Needed 2,000 times a year, this part closes the recess in the left side rim of a small tracked robot, hides screws and sensor leads, and must come off for service with a blade. Taking the centre of the recess's front end as datum, with distances rearward and up, the recess is an oval 1.6 mm deep with end radii of 25.3 mm at (0, 0) and 18.3 mm at (148, −7.5); a ledge 1.8 mm wide runs round its floor, with 1.9 mm of space inside it for leads and for screw heads 1.65 mm high. The rim has three slots, 6.6 mm long and 2.6 mm high, with holding edges 11.9 mm behind the ledge: upper edges at (33, 18.5) and (99, 12), and a lower edge at (71, −21.5). For the blade the rim has a notch 8 mm long and 4.5 mm high, centred at (83, −25.5), which reaches from 2.5 mm below this part's lower edge to 2 mm behind the part, and 0.9 mm deeper than the ledge. Furniture may press on it with 20 N, indoors.

The rim already offers three edges to catch on, so the panel is a single ABS moulding with snap hooks and no screws. The plate is 1.6 mm thick, flush with the rim, and 0.3 mm smaller all round. Its back is flat apart from the hooks, which leaves the space behind it to the leads. Under 20 N its wide end gives 0.25 mm and then rests on a screw head.

Each hook is 6 mm wide and 1.2 mm thick, with a 0.6 mm barb. Over 12.5 mm of length, passing the edge strains it by about 0.7%, which ABS takes repeatedly. Sharp corners at the hooks' roots would at least double the strain there, to 1.4% or more, so both broad faces run into the plate with a radius of 0.5 mm. The barb holds on a 55° ramp instead of a square step, so it slides free when prised, up to a friction of 0.7.

The outer edge has a 0.4 mm chamfer. A flat 0.3 mm deep at the rear end sinks the gate's mark into the seam.

The model, in CadQuery:

```python
"""Left panel, in the robot's coordinates: x points outward to its left, y to its rear and z up.
The brief's datum lies at y = -69, z = 39, and the recess's ledge at x = 111.9."""

import math
import cadquery as cq

DRAFT = 0.6
GATE_FLAT = 0.3  # sinks a gate that lies in a seam
HOOK_T = 1.2
HOOK_W = 6
HOOK_PLAY = 0.15
HOOK_BARB = 0.6
HOOK_NOSE = 2.4
HOOK_RAMP = 55
HOOK_ROOT = 0.5  # radius where the hooks' broad faces meet the plate
RIM_FACE_X = 113.5
PANEL_X = 111.9
PANEL_EDGE = ((-69, 39, 25), (79, 31.5, 18))
PANEL_HOOKS, PANEL_CATCH_X = [(-36, 57.5, 1), (30, 51, 1), (2, 17.5, -1)], 100  # y, z and the way the barb points


def tan(degrees):
    return math.tan(math.radians(degrees))


def oval(plane, front, rear):
    """The line round two wheels of (y, z, radius). It starts under the rear one and runs up its back."""
    (ay, az, ra), (by, bz, rb) = front, rear
    along = math.atan2(bz - az, by - ay)
    lean = math.acos((ra - rb) / math.hypot(by - ay, bz - az))
    up, down = along + lean, along - lean

    def rim(wheel, angle):
        y, z, r = wheel
        return y + r * math.cos(angle), z + r * math.sin(angle)

    return (
        plane.moveTo(*rim(rear, down))
        .threePointArc(rim(rear, along), rim(rear, up))
        .lineTo(*rim(front, up))
        .threePointArc(rim(front, along + math.pi), rim(front, down))
        .close()
    )


def hook_section(root, catch, edge, way):
    """A snap hook in (x, v) that reaches in from root. Its barb points to way and lies with a ramp behind an edge at (catch, edge), so that it holds and can be prised off."""
    face, back, crest, tip = edge - way * HOOK_PLAY, edge - way * (HOOK_PLAY + HOOK_T), edge + way * HOOK_BARB, catch - HOOK_NOSE

    def ramp(rise):
        return catch - HOOK_PLAY - rise / tan(HOOK_RAMP)

    return [
        (root, face),
        (ramp(-HOOK_PLAY), face),
        (ramp(HOOK_BARB), crest),
        (ramp(HOOK_BARB) - 0.3, crest),
        (tip, face - way * 0.3),
        (tip, back),
        (root, back - way * (root - tip) * tan(DRAFT)),
    ]


def make_left_panel():
    panel = (
        oval(cq.Workplane("YZ", origin=(PANEL_X, 0, 0)), *PANEL_EDGE)
        .extrude(RIM_FACE_X - PANEL_X)
        .faces(">X")
        .edges()
        .chamfer(0.4)
    )
    flat_y = PANEL_EDGE[1][0] + PANEL_EDGE[1][2] - GATE_FLAT
    panel = panel.cut(cq.Workplane("XY", origin=(100, flat_y, 0)).box(20, 120 - flat_y, 60, centered=False))
    for y, z, way in PANEL_HOOKS:
        hook = (
            cq.Workplane("XZ", origin=(0, y + HOOK_W / 2, 0))
            .polyline(hook_section(PANEL_X, PANEL_CATCH_X, z, way))
            .close()
            .extrude(HOOK_W)
        )
        panel = panel.union(hook)
    return panel.edges("|Y").edges(">X").fillet(HOOK_ROOT)


result = make_left_panel()
```
